Each of the two root joints of a robot thumb turns on a shaft like this; 200 a year. Measure along it from the face of the aluminium hub that it drives.

The hub has a 5 mm socket, 7.7 mm deep, and a 1.5 mm pin hole crosses its axis 3.5 mm in. A bronze bush of 5.02 mm bore sits from 0.1 to 4.1 mm out. A worm wheel starts at 5.2 mm. Its bore tapers 1:10 from 4.98 mm over 3 mm, and it must slip on your part at 1.6 N m when the thumb is knocked. Two disc springs press on it from 8.2 mm outwards with about 330 N. They are guided and set by an M3 nut with a long plain bore, which itself runs in a second bush and ends at 15.9 mm. The thumb bends the shaft with up to 1.7 N m at the hub's face. Greased, indoors.

The bending decides the diameter: 1.7 N m on 5 mm gives 140 MPa, and a 3 mm shaft would see about 640.

The first 7 mm are ground to 5.006 mm, snug in the hub's socket. A 1.5 mm cross hole 3.5 mm deep in the hub takes a pin for the torque. Then comes a 4.99 mm journal for the bush, up to the wheel. From there the shaft tapers 1:10, so the wheel centres itself without play and slips at a torque that the spring force sets. The cone stops 0.1 mm short of the springs, so they press on the wheel and never on the shaft's shoulder.

The tail is 2.98 mm and guides the nut's plain bore. Behind a 2.3 mm relief the last 3.7 mm are M3.

Journal and cone both rub, so the shaft is 420 stainless, turned, drilled, hardened, and then ground on snug end, journal and cone.

The part in CadQuery (millimetres):

```python
"""Thumb shaft. Its wheel sits on the cone, and the clutch nut on its tail and its M3 thread."""

import cadquery as cq

SNUG = 0.006  # on a dowel, and on a shaft in its hub: m6
JOURNAL = 0.01
SLIDE = 0.02  # round a piece that is pushed into its seat by hand
LEAD = 0.3  # lead-in chamfers
PIN = 3
DRIVE_PIN = 1.5
E_CLIP = (2.3, 6, 0.6)  # no clip sits on this shaft: only the first value is used, as the diameter of the thread's relief
ROOT_CLUTCH = dict(taper=1 / 10, length=3)
CONE_SHORT = 0.1
SHAFT = dict(d=5, sunk=7, cross=3.5, wheel=5.2, thread=(11.4, 12.2), end=15.9)  # along it, from the face of the hub that it drives; thread: its relief

ROOT_FLOOR = SHAFT["wheel"] + ROOT_CLUTCH["length"]

snug = (SHAFT["d"] + SNUG) / 2
big = (SHAFT["d"] - JOURNAL) / 2
tail = (PIN - SLIDE) / 2
relief, thread = SHAFT["thread"]
cone = ROOT_FLOOR - CONE_SHORT

shaft = (
    cq.Workplane("XZ")
    .polyline([
        (0, -SHAFT["sunk"]),
        (snug - LEAD, -SHAFT["sunk"]),
        (snug, LEAD - SHAFT["sunk"]),
        (snug, -LEAD),
        (big, 0),
        (big, SHAFT["wheel"]),
        (big - (cone - SHAFT["wheel"]) * ROOT_CLUTCH["taper"] / 2, cone),
        (tail, cone),
        (tail, relief),
        (E_CLIP[0] / 2, relief),
        (E_CLIP[0] / 2, thread),
        (PIN / 2, thread),
        (PIN / 2, SHAFT["end"] - LEAD),
        (PIN / 2 - LEAD, SHAFT["end"]),
        (0, SHAFT["end"]),
    ])
    .close()
    .revolve(360, (0, 0), (0, 1))
)

drive_hole = (
    cq.Workplane("XZ", origin=(0, 0, -SHAFT["cross"]))
    .circle(DRIVE_PIN / 2)
    .extrude(SHAFT["d"], both=True)
)

result = shaft.cut(drive_hole)
```
